Splashes must not follow the cable into an outdoor plug, and this part closes the gap round any round sheath from 6.5 to 14 mm. An electrician adapts it on site with ordinary hand tools and no spare parts. It is held in the rear face of a plastic gland nut, in a ring-shaped groove 21.2 mm inside and 25.6 mm outside, usable to 6.5 mm deep from that face. The groove's inner wall stops 1.4 mm short of the face, and the cable's way inside it is 18 mm wide. Nothing may stand out behind the nut. The plug works from -25 to +40 °C, and 200,000 seals are needed a year.

EPDM stays elastic at -25 °C and is compression moulded here. The rim is 2.7 mm wide for a 2.2 mm groove, so each wall squeezes it by 0.25 mm and no glue or clip is needed. It goes 5.5 mm deep, and its leading edges are rounded by 1 mm to start it in the groove.

A membrane 1.4 mm thick spans the entry, flush with the nut. Its hole is 5.8 mm, which a 6.5 mm sheath stretches by 12 %. One hole cannot serve 14 mm as well, so three rings are scored 0.5 mm deep at 7.6, 9.4 and 11.2 mm for a knife to follow. They suit cable from 8.2, 10 and 12 mm. The greatest stretch is then 8.2 / 5.8, or 41 %.

The mould parts at the membrane's inner face.

CAD program (CadQuery, mm):

```python
"""Cable seal. A rim that is pressed into the nut, and a scored membrane that stretches over the sheath.

Drawn in its place in the plug: z = 0 is the plug's mouth, the nut's rear face lies at z = 130.5, and the rim points to -Z, into the nut.
"""

import cadquery as cq

NUT_END = 130.5
SEAL_GROOVE_Z = 124
SEAL_GROOVE_R = 10.6
SEAL_GROOVE_W = 2.2
SEAL_T, SEAL_SQUEEZE = 1.4, 0.25  # its rim is drawn at its free size, this much into each wall of the groove
SEAL_HOLES, SEAL_SCORE = (5.8, 7.6, 9.4, 11.2), 0.5  # as sold, then cut out along a score: for cable from 6.5, 8.2, 10 and 12

inner, outer, front = SEAL_GROOVE_R - SEAL_SQUEEZE, SEAL_GROOVE_R + SEAL_GROOVE_W + SEAL_SQUEEZE, NUT_END - SEAL_T
scores = [(d / 2 + side * SEAL_SCORE / 2, NUT_END - (0 if side else SEAL_SCORE)) for d in SEAL_HOLES[1:] for side in (-1, 0, 1)]
seal = (
    cq.Workplane("XZ")
    .polyline([
        (SEAL_HOLES[0] / 2, front), (SEAL_HOLES[0] / 2, NUT_END), *scores, (outer, NUT_END),
        (outer, SEAL_GROOVE_Z + 1), (inner, SEAL_GROOVE_Z + 1), (inner, front),
    ])
    .close()
    .revolve(360, (0, 0, 0), (0, 1, 0))
)

# the rim's foot, its root at the membrane, its outer edge, and the lip of the hole
seal = seal.faces("<Z").edges().fillet(1)
seal = seal.faces("|Z").faces("<Z[1]").edges(cq.selectors.RadiusNthSelector(-1)).fillet(0.3)
seal = seal.faces(">Z").edges(cq.selectors.RadiusNthSelector(-1)).fillet(0.5)
seal = seal.faces(">Z").edges(cq.selectors.RadiusNthSelector(0)).fillet(0.3)

result = seal
```
